Job: to pull against the orbiting load of a laboratory shaker. It turns with the drive shaft at up to 1,400 rpm. Heights are from the top of the fixed plate below it.

- Mass times distance of its centre from the axis: 3,100 g mm within 3%, opposite the crank pin.
- Its mid-height should be 5 mm above the plate.
- The moving platform's underside is at 9.95 mm; keep 1 mm from plate and platform.
- It sits on a shaft body of 12.98 mm, which has a flat 4 mm wide on the pin's side at 5 mm height. It must not slip or turn.
- The motor's side is 44 mm from the axis.
- A Hall sensor, its face 43.5 mm from the axis, counts the passes of an edge that a magnet would attract, at a gap of about 1 mm.
- 2,000 a year.

The height allows about 8 mm, so the moment must come from radius. A half disc puts the most metal far out on one side. Steel plate of 7.94 mm fits with 1 mm below and above, and also gives the Hall sensor its target.

The sensor's gap sets the radius at 42.5 mm, which leaves 1.5 mm to the motor. The moment is then 2/3 x (42.5³ - 10.5³) x 7.94 x 0.00785 = 3,140 g mm. The second term is the half of the hub that lies on the wrong side, so the hub is kept to 10.5 mm radius.

That hub leaves 4 mm of wall round the 13 mm bore, enough for an M3 set screw that presses on the shaft's flat. The outline is laser-cut, with 2 mm fillets where disc meets hub. Only the bore is reamed and the cross hole tapped. Zinc plating keeps rust off.

CAD program (build123d, mm):

```python
"""Counterweight. 3,140 g mm, opposite the crank pin, which is toward +x. z = 0 is its underside, 1 mm above the fixed plate."""

from build123d import *

BODY_D = 13
WEIGHT_T = 7.94
WEIGHT_R = 42.5
WEIGHT_HUB_R = 10.5
UP = (Align.CENTER, Align.CENTER, Align.MIN)


def weight_blank(r, hub_r):
    with BuildSketch() as s:
        Circle(r)
        Rectangle(r, 2 * r, align=(Align.MIN, Align.CENTER), mode=Mode.SUBTRACT)
        Circle(hub_r)
        fillet([v for v in s.vertices() if abs(v.X) < 0.1], 2)
    return s.sketch


r = WEIGHT_R
hub_r = WEIGHT_HUB_R
bore = BODY_D
thickness = WEIGHT_T

with BuildPart() as p:
    with BuildSketch():
        add(weight_blank(r, hub_r))
        Circle(bore / 2, mode=Mode.SUBTRACT)
    extrude(amount=thickness)
    with Locations((0, 0, thickness / 2)):
        Cylinder(1.5, r, rotation=(0, 90, 0), align=UP, mode=Mode.SUBTRACT)  # M3

result = p.part
```
